Finished chokes drop off the end of a belt and must slide down to a tray on a shelf. They measure up to about 50 mm across, with bare-cut leads 12.5 mm long, and weigh up to 0.25 kg. Their enamel must not be scratched.

Datum: the shelf's surface is z = 0, and the foremost point of the belt y = 0, with y away from it. The belt is 56 mm wide; its top is at z = 321, and where it turns round its end roller it measures 52 mm outside. A flat top plate at z = 185 reaches out to y = 144 under the path. The shelf begins at y = 146 and is 468 mm deep.

A bracket will be welded under the chute by others. Operators take trays away right below its end. We build 60 a year.

The chokes must slide by themselves without flying off. At 37 degrees the slope's tangent is 0.75, well above the friction of enamel on smooth steel. The chute starts 4 mm in front of the belt and 12 mm below its top, and passes the plate's edge with 14 mm to spare. But its floor lies 4 mm above the line on which a choke would leave the belt at this slope, so chokes drag over the floor's upper edge. Left as cut, it could scratch their enamel, so it is rounded to 0.7 mm and polished.

It is a channel of 1.5 mm stainless sheet, laser-cut and bent: smooth without paint that would wear. Inside it is 77 mm wide, so a 50 mm choke can turn without jamming. The walls are 22 mm high.

The slope is about 330 mm long and ends over the shelf. There the floor bends down into a vertical lip of 16 mm. Chokes then meet a rounded bend, not a cut edge. Hands can still touch the cut ends of the walls and the lip's lower edge. Square, the walls' upper corners would stand 8 mm further out than the lip. They are rounded to 10 mm, which leaves 4 mm and no point, and the lip's lower corners to 5 mm. All edges are deburred. The lip ends 93 mm above the shelf, which leaves room for a low tray and keeps the fall short.

CAD program (build123d, mm):

```python
"""Outfeed chute, drawn level: the floor's underside lies on z = 0 and its upper end on y = 0, with y uphill.

In place it slopes down at 37 degrees, and this origin lies 4 in front of the belt and 308 above the shelf.
All edges are deburred, and the floor's upper edge is polished.
"""

import math
from collections import namedtuple
from build123d import *

PX = (1, 0, 0)
PY = (0, 1, 0)
PZ = (0, 0, 1)
CUT = Mode.SUBTRACT


def polar(radius, angle, centre=(0, 0)):
    return centre[0] + radius * math.cos(math.radians(angle)), centre[1] + radius * math.sin(math.radians(angle))


def profile(axis, span, corners, mode=Mode.ADD):
    """Sketches the corners (u, v, and a radius if rounded) square to the axis and extrudes them over the span."""
    plane, way = {"x": (Plane.YZ.offset(span[0]), PX), "y": (Plane.XZ.offset(-span[0]), PY), "z": (Plane.XY.offset(span[0]), PZ)}[axis]
    with BuildSketch(plane) as outline:
        Polygon(*[c[:2] for c in corners], align=None)
        for u, v, radius in (c for c in corners if len(c) == 3):
            fillet(outline.vertices().sort_by_distance((u, v, 0))[0], radius)
    extrude(outline.sketch, span[1] - span[0], dir=way, mode=mode)


def band(path, width, radius=0):
    """The outline of a strip along the path; with a radius, its corners are bends of that inner radius."""
    left, right = [], []
    for k, point in enumerate(map(Vector, path)):
        back = (point - Vector(path[k - 1]) if k else Vector(path[1]) - point).normalized()
        ahead = (Vector(path[k + 1]) - point).normalized() if k + 1 < len(path) else back
        mitre = Vector(-back.Y - ahead.Y, back.X + ahead.X) * (width / 2 / (1 + back.dot(ahead)))
        turn = back.cross(ahead).Z if radius else 0
        for side, sign in ((left, 1), (right, -1)):
            corner = point + mitre * sign
            side.append((corner.X, corner.Y, radius + width * (turn * sign < 0)) if abs(turn) > 1e-6 else (corner.X, corner.Y))
    return left + right[::-1]


def folded(axis, span, path, thickness):
    """Sheet along the centre line path, bent to an inner radius of one thickness."""
    profile(axis, span, band(path, thickness, thickness))


LINE_X = 35  # the belt's middle, across the machine
PANEL_T = 1.5
Chute = namedtuple("Chute", "place slope length width wall prop sheet")  # place: in the machine, not used here; prop, sheet: how far down the slope the welded bracket stands, and its thickness
CHUTES = {"Outfeed": Chute(Pos(LINE_X + 4, -190, 0), 37, 326, 80, 22, 100, 2), "Scrap": Chute(Pos(-10, 200, 0) * Rot(0, 0, 90), 18, 470, 70, 32, 60, 4)}
CHUTE_LIP, LOW_WALL, LOW_WALL_L = 16, 8, (70, 90)  # LIP: its length; the other two are for another chute, "Scrap", and not used here
WALL_R, LIP_R, EDGE_R = 10, 5, 0.7  # of the walls' upper corners at the lower end, the lip's lower corners, and the floor's upper edge
name = "Outfeed"

c, t = CHUTES[name], PANEL_T
x = (c.width - t) / 2
with BuildPart() as chute:
    folded("y", (-c.length, 0), [(-x, c.wall), (-x, t / 2), (x, t / 2), (x, c.wall)], t)
    if name == "Scrap":
        profile("x", (-c.width, c.width), [(0, LOW_WALL), (0, c.wall), (-LOW_WALL_L[1], c.wall), (-LOW_WALL_L[0], LOW_WALL)], CUT)
    else:
        brink = (-c.length - 5, t / 2)
        tip = polar(CHUTE_LIP, 270 - c.slope, brink)
        folded("x", (2 * t - x, x - 2 * t), [(-c.length + 5, t / 2), brink, tip], t)
        for s in (-1, 1):  # hands take trays away below these corners
            for corner, radius in (((s * x, -c.length, c.wall), WALL_R), ((s * (x - 2 * t), *tip), LIP_R)):
                fillet(chute.edges().sort_by_distance(corner)[0], radius)
        fillet(chute.edges().sort_by_distance((0, 0, t))[0], EDGE_R)  # chokes drag over it; the rounding runs on up the walls

result = chute.part
```
